- Joins a rover's wheel drive to the knuckle, and holds the fixed ring gear of its strain wave reducer.
- Datum: outboard face of the ring gear, on the axle; plus is toward the motor, mm.
- Ring gear: 70 across, from 0 to 7.5, twelve M3 screws on 62. A motor flange of 69.995 follows it, up to 13.5.
- The flexible cup turns inside and needs a bore of 54 down to -21.3. Below that a nut turns, which needs 56.
- Knuckle: face at 23, bore 76, six M5 screws coming through it on 91, two of them level with the axle.
- Output bearing: outer ring 65, inboard face at -27.3, to be pressed there. It lies in a 65 mm seat in a ring that starts at -20.3 and has eight M4 screws on 78.
- The cup may run out 0.03 against the ring gear.
- Loads at the knuckle: 45 N m about the axle, 132 N m tilting.
- Eight a year.

The run-out limit decides how this piece is made. Ring gear and bearing must share an axis, so the 70 mm seat and the spigot that enters the bearing's seat are turned in one chucking. The spigot is drawn at 64.995, only 0.005 under its mate. To get that, I measure the seat of each bearing's ring first, turn the spigot 0.005 under what I find, and keep the two as a pair. A fixed size won't do: a seat bored to 65 H7 may be 0.03 over, and the play of 0.035 would let the cup run out by more than 0.03 on its own.

I turn it from 6061 bar. A flange of 116 x 10 meets the knuckle, and a pilot of 75.96, 4 mm long, enters the knuckle's bore. Six M5 threads, 10 deep, take the tilting moment with 4 × 132 / (6 × 0.091) = 1 kN each.

The barrel is 100 across and ends at -20, which gives the eight M4 threads on 78 solid metal on both sides. The spigot goes on to -27.3. Since the ring that holds the bearing starts at -20.3, a gap of 0.3 stays open and the screws press the spigot on the bearing.

Inside, the bore is 54 round the cup and opens to 56 round the nut. All the bolt circles are drilled on the mill afterwards.

The model, in CadQuery:

```python
"""Drive housing."""

import math
import cadquery as cq

FIT = 0.04
LEAD = 0.5  # lead-in chamfer of pilots and seats
PITCH = {3: 0.5, 4: 0.7, 5: 0.8, 6: 1.0, 8: 1.25}
TAP_DRILL = {3: 2.5, 4: 3.3, 5: 4.2, 6: 5.0, 8: 6.8}
DRILL_POINT = 0.3  # height of a 118 degree point over its diameter


def polar(radius, degrees):
    return radius * math.cos(math.radians(degrees)), radius * math.sin(math.radians(degrees))


def ring(pcd, count):
    return [polar(pcd / 2, 360 * k / count) for k in range(count)]


def top(z):
    return cq.Plane((0, 0, z), (1, 0, 0), (0, 0, 1))


def under(z):
    """A face that looks down; its y is the piece's -y."""
    return cq.Plane((0, 0, z), (1, 0, 0), (0, 0, -1))


SPLINE_OD = 70
SPLINE_SPOTS = ring(62, 12)
CUP_FOOT = -21.3
CUP_ROOM = 54
CLOSE_FIT = 0.005  # play of the spigot in the bearing's seat, as measured
ROLLER_OD = 65
ROLLER_DROP = 6  # flexspline's face to the bearing
ROLLER_RELIEF = 56  # fixed faces stay outside this, clear of the inner ring
SPIGOT_D = ROLLER_OD - CLOSE_FIT
ROLLER_TOP = CUP_FOOT - ROLLER_DROP
KNUCKLE_OUT = 41
KNUCKLE_BORE = 76
KNUCKLE_SPOTS = ring(91, 6)
DRIVE_SEAT_X = 64  # from the steering axis
HOUSING_FACE = DRIVE_SEAT_X - KNUCKLE_OUT
HOUSING_FLANGE, HOUSING_FLANGE_T, HOUSING_D, HOUSING_END = 116, 10, 100, -20
NOSE_SPOTS = ring(78, 8)


def turned(section):
    """A turned piece; the section's points are (radius, z)."""
    return cq.Workplane("XZ").polyline(section).close().revolve(360, (0, 0, 0), (0, 1, 0))


def hole_section(size, depth):
    """Half section of one blind tapped hole, from its mouth at z = 0 down."""
    r = TAP_DRILL[size] / 2
    deep = depth + 3 * PITCH[size]  # a blind thread has three pitches of hole under it
    return [(0, 0), (size / 2, 0), (size / 2, -depth), (r, -depth), (r, -deep), (0, -deep - DRILL_POINT * 2 * r)]


def drilling(size, face, spots, depth):
    """The metal that this row of holes takes away."""
    one = turned(hole_section(size, depth)).val()
    return cq.Workplane(face).pushPoints(spots).eachpoint(lambda place: one.moved(place), useLocalCoordinates=True)


def housing_bore_section(mouth, face):
    """From the mouth down through the spline's seat and the cup's room, round the spigot that presses the bearing's outer ring, and up to the joint face."""
    seat, spigot = SPLINE_OD / 2, SPIGOT_D / 2
    return [(seat + LEAD, mouth), (seat, mouth - LEAD), (seat, 0), (CUP_ROOM / 2, 0), (CUP_ROOM / 2, CUP_FOOT), (ROLLER_RELIEF / 2, CUP_FOOT), (ROLLER_RELIEF / 2, ROLLER_TOP),
            (spigot - LEAD, ROLLER_TOP), (spigot, ROLLER_TOP + LEAD), (spigot, face)]


HOUSING_SECTION = [(HOUSING_D / 2 - 1.5, HOUSING_END), (HOUSING_D / 2, HOUSING_END + 1.5), (HOUSING_D / 2, HOUSING_FACE - HOUSING_FLANGE_T),
                   (HOUSING_FLANGE / 2 - 1, HOUSING_FACE - HOUSING_FLANGE_T), (HOUSING_FLANGE / 2, HOUSING_FACE - HOUSING_FLANGE_T + 1), (HOUSING_FLANGE / 2, HOUSING_FACE - LEAD), (HOUSING_FLANGE / 2 - LEAD, HOUSING_FACE),
                   ((KNUCKLE_BORE - FIT) / 2, HOUSING_FACE), ((KNUCKLE_BORE - FIT) / 2, HOUSING_FACE + 4 - LEAD), (KNUCKLE_BORE / 2 - LEAD, HOUSING_FACE + 4),
                   *housing_bore_section(HOUSING_FACE + 4, HOUSING_END)]

result = (
    turned(HOUSING_SECTION)
    .cut(drilling(3, top(0), SPLINE_SPOTS, 8))
    .cut(drilling(5, top(HOUSING_FACE), [(y, x) for x, y in KNUCKLE_SPOTS], 10))
    .cut(drilling(4, under(HOUSING_END), NOSE_SPOTS, 9))
)
```
